- Closes the front of an underwater motor pod and carries the motor shaft's front bearing.
- Datum: the front face of the pod's can; sizes aft of it, in mm.
- Can: 58 outside. Its mouth is 52 for 7.5, then a cone 2.5 long leads to a 50 bore. Three M3 countersunk screws enter radially, 5 aft, at 120°.
- Bearing 608 (22 × 7) sits from 9 to 16 aft. It must be free to slide, as the aft bearing locates the shaft.
- The motor's windings start 17 aft.
- Load: 800 N straight aft when the pod strikes the bottom.
- Under water at up to 4 m/s; it must stay dry inside and come off for service.
- 120 a year.

One part has to seal, centre a bearing and take a blow. Turned in 6061-T6, the spigot and the bearing seat run true to each other. Hard anodising and paint protect it. A coat of 0.05 closes the bearing seat by about 0.05 and swells the spigot as much, so the sizes below are those after anodising, and the paint stops at the shoulder.

- **Outside:** a half ball of radius 29 and a 3 mm straight band, flush with the can. The tip is 13 mm solid, where stones hit.
- **Joint:** a shoulder bears on the can's face. 800 N over that ring is under 2 MPa, and the screws carry none of it.
- **Spigot:** 51.95 in the mouth, then 49.9 in the bore, ending 1 short of the windings.
- **Seal:** a groove with a 47 bottom squeezes a 2 mm O-ring into 1.5, or 25 %. It lies deeper than the screws, so their holes can't leak past it. The wide mouth keeps the ring off their edges.
- **Bearing seat:** 22.01, with 0.5 free ahead of the bearing so that it floats.
- **Screw threads:** blind.

The part in FreeCAD (millimetres):

```python
"""Pod nose. z runs aft from the pod's steering axis; the can's front face, the brief's datum, lies at z = -107."""

import math

import FreeCAD as App
import Part
from FreeCAD import Vector

POD_D = 58
SPIGOT_D = 49.9
SPIGOT = 16
MOUTH_D = 52
MOUTH = 7.5
PILOT_D, PILOT = MOUTH_D - 0.05, MOUTH - 0.2
NOSE_JOINT = -107
NOSE_TIP = -139
FRONT_BEARING = (8, 22, 7)
FRONT_BEARING_Z = NOSE_JOINT + SPIGOT - FRONT_BEARING[2]
FRONT_SEAT, FRONT_FLOAT = FRONT_BEARING[1] + 0.01, 0.5  # H7: the front bearing floats in the nose
CAP_SCREW_IN, CAP_SCREW_ANGLES, CAP_SCREW_R = 5, (60, 180, 300), 28.6
CAP_GROOVE = (47, 2.7, 2)  # O-ring 47 x 2: bottom, width, distance from the spigot's end
CAP_SPIGOT = [(POD_D, 0), (PILOT_D, 0), (PILOT_D, PILOT), (SPIGOT_D, PILOT), (SPIGOT_D, SPIGOT - 0.5), (49, SPIGOT)]
NOSE_OUTSIDE = [(0, NOSE_TIP), (POD_D, NOSE_JOINT - 3, 29), *((d, NOSE_JOINT + z) for d, z in CAP_SPIGOT)]
NOSE_BORE = [(0, -126), (18, -126), (18, FRONT_BEARING_Z - FRONT_FLOAT), (FRONT_SEAT, FRONT_BEARING_Z - FRONT_FLOAT), (FRONT_SEAT, NOSE_JOINT + SPIGOT - 0.5), (FRONT_BEARING[1] + 1, NOSE_JOINT + SPIGOT)]
AXIS_Z = Vector(0, 0, 1)


def turned_section(outside, bore=0):
    """Half the section of a turned piece, in the XZ plane. bore: a diameter right through, or a profile."""
    if not isinstance(bore, list):
        bore = [(bore, outside[0][1]), (bore, outside[-1][1])]
    points, edges = outside + [p[:2] for p in bore[::-1]], []
    for a, b in zip(points, points[1:] + [points[0][:2]]):
        start, end = Vector(a[0] / 2, 0, a[1]), Vector(b[0] / 2, 0, b[1])
        if len(b) > 2:
            chord = end - start
            rise = b[2] - math.sqrt(b[2] ** 2 - (chord.Length / 2) ** 2)
            outward = Vector(chord.z, 0, -chord.x).normalize()
            middle = (start + end) * 0.5 + outward * rise
            edges.append(Part.Arc(start, middle, end).toShape())
        else:
            edges.append(Part.LineSegment(start, end).toShape())
    return Part.Face(Part.Wire(edges))


def groove(d0, d1, z, wide):
    """The section of a ring between two diameters."""
    return turned_section([(max(d0, d1), z), (max(d0, d1), z + wide)], min(d0, d1))


ALONG_X = App.Rotation(Vector(0, 1, 0), 90)


def radial(z):
    """Places of a cap's three screws, with z pointing out of the pod."""
    return [App.Placement(Vector(), App.Rotation(AXIS_Z, a)) * App.Placement(Vector(CAP_SCREW_R, 0, z), ALONG_X) for a in CAP_SCREW_ANGLES]


NOSE_SCREWS = radial(NOSE_JOINT + CAP_SCREW_IN)
NOSE_GROOVE_Z = NOSE_JOINT + SPIGOT - CAP_GROOVE[2] - CAP_GROOVE[1]
CAP_TAP = 10.5

nose = turned_section(NOSE_OUTSIDE, NOSE_BORE).revolve(Vector(), AXIS_Z, 360)
nose = nose.cut(groove(CAP_GROOVE[0], POD_D, NOSE_GROOVE_Z, CAP_GROOVE[1]).revolve(Vector(), AXIS_Z, 360))
tap = Part.makeCylinder(1.5, CAP_TAP, Vector(0, 0, -CAP_TAP))  # M3
for place in NOSE_SCREWS:
    nose = nose.cut(tap.transformed(place.toMatrix()))

result = nose
Part.show(result)
```
